Design the track for a 2 kg skid-steered robot used on hard floors and short carpet; 4,000 are needed a year. It runs round two equal plastic pulleys, 70 mm in diameter and 20 mm wide, with axles 150 mm apart and no tensioner. Each pulley has a central groove, 5.6 mm wide at the rim, 4.4 mm at its floor and 4 mm deep. Drive is by friction alone, under 4.9 N of weight per pulley, and turning on the spot pushes the track sideways with up to the same force. The axles must stand at least 40 mm above the floor. The workshop fits and removes the track by hand, over the rims, with the pulleys in place.

Grip and hand fitting both call for rubber. A 2 mm band of natural rubber, 25 mm wide, bends easily round the pulleys and overhangs each rim by 2.5 mm. Fifty cleats, 5.5 mm high, grip carpet and put the axles at 42.5 mm.

Sideways force needs a positive stop, since a slack band would walk off. Under each cleat is a guide tooth 4 mm wide and 3.2 mm high. One tooth, about 7 mm long at its root, takes 4.9 N at under 0.2 MPa of shear.

The loop is 527 mm round its middle, 1 mm over the taut path, so the upper run sags 8 mm. Lifting the teeth over a rim needs about 2 % stretch.

It is compression moulded as a closed loop, parted in its middle plane so that cleats and teeth draw straight out. The lapped ends cure together and leave one stretch 4 mm thick, where the cleats stand only 3.5 mm proud.

The part in FreeCAD (millimetres):

```python
"""Belt."""

import math
import FreeCAD as App
import Part
from FreeCAD import Vector

WHEELBASE = 150
WHEEL_D = 70
BELT_W, BELT_T, BELT_SAG = 25, 2, 8
CLEATS, CLEAT_H, CLEAT_ROOT, CLEAT_TIP = 50, 5.5, 2, 1.2
GUIDE_W, GUIDE_H, GUIDE_ROOT, GUIDE_TIP = 4, 3.2, 7.5, 5.5
LAP_RAMP, LAP_ARC = 12, 34  # degrees round the pulley: one end of the strip climbs onto the other, and lies on it


def polar(radius, angle):
    return Vector(radius * math.cos(math.radians(angle)), radius * math.sin(math.radians(angle)), 0)


def belt_loop(lift):
    """The line that runs lift outside the belt's inner face: round both pulleys, straight on the floor, sagging on top."""
    half, r = WHEELBASE / 2, WHEEL_D / 2 + lift
    lean = 2 * math.atan(BELT_SAG / half)
    x, y = half - r * math.sin(lean), r * math.cos(lean)
    return [
        Part.Arc(Vector(half, -r, 0), Vector(half + r, 0, 0), Vector(x, y, 0)).toShape(),
        Part.Arc(Vector(x, y, 0), Vector(0, r - BELT_SAG, 0), Vector(-x, y, 0)).toShape(),
        Part.Arc(Vector(-x, y, 0), Vector(-half - r, 0, 0), Vector(-half, -r, 0)).toShape(),
        Part.LineSegment(Vector(-half, -r, 0), Vector(half, -r, 0)).toShape(),
    ]


def lap_outline():
    """The doubled length where the strip's ends are joined, about the centre of the pulley that it lies on."""
    under, over = WHEEL_D / 2 + BELT_T / 2, WHEEL_D / 2 + 2 * BELT_T
    foot, top, end = -90, -90 - LAP_RAMP, -90 - LAP_RAMP - LAP_ARC
    return [
        Part.LineSegment(polar(under, foot), polar(over - BELT_T, foot)).toShape(),
        Part.LineSegment(polar(over - BELT_T, foot), polar(over, top)).toShape(),
        Part.Arc(polar(over, top), polar(over, (top + end) / 2), polar(over, end)).toShape(),
        Part.LineSegment(polar(over, end), polar(under, end)).toShape(),
        Part.Arc(polar(under, end), polar(under, (end + foot) / 2), polar(under, foot)).toShape(),
    ]


def slab(wire, width):
    """The outline filled and extruded to width, half to each side of the XY plane."""
    face = Part.Face(wire)
    face.translate(Vector(0, 0, -width / 2))
    return face.extrude(Vector(0, 0, width))


def trapezoid(root, tip, height):
    """Closed outline with its root on the X axis and its tip at y = height."""
    return Part.makePolygon([
        Vector(-root / 2, 0, 0),
        Vector(-tip / 2, height, 0),
        Vector(tip / 2, height, 0),
        Vector(root / 2, 0, 0),
        Vector(-root / 2, 0, 0),
    ])


def pitch_at(edges, distance):
    """Placement at a distance along the edges, with x along the line."""
    for edge in edges:
        if distance <= edge.Length:
            break
        distance -= edge.Length
    parameter = edge.getParameterByLength(distance)
    tangent = edge.tangentAt(parameter)
    angle = math.degrees(math.atan2(tangent.y, tangent.x))
    return App.Placement(edge.valueAt(parameter), App.Rotation(Vector(0, 0, 1), angle))


middle = belt_loop(BELT_T / 2)
length = sum(edge.Length for edge in middle)
steps = [(k + 0.5) / CLEATS for k in range(CLEATS)]
pitches = [pitch_at(middle, s * length) for s in steps]
cleat, guide = BELT_T / 2 + CLEAT_H, BELT_T / 2 + GUIDE_H

belt = slab(Part.Wire(belt_loop(BELT_T)), BELT_W).cut(slab(Part.Wire(belt_loop(0)), BELT_W))
lap = slab(Part.Wire(lap_outline()), BELT_W).translated(Vector(-WHEELBASE / 2, 0, 0))
cleat_bar = slab(trapezoid(CLEAT_ROOT, CLEAT_TIP, -cleat), BELT_W)
guide_block = slab(trapezoid(GUIDE_ROOT, GUIDE_TIP, guide), GUIDE_W)

cleats = [cleat_bar.transformed(pitch.toMatrix()) for pitch in pitches]
guides = [guide_block.transformed(pitch.toMatrix()) for pitch in pitches]
belt = belt.multiFuse([lap] + cleats).removeSplitter()
belt = belt.multiFuse(guides).removeSplitter()

result = belt
Part.show(result)
```
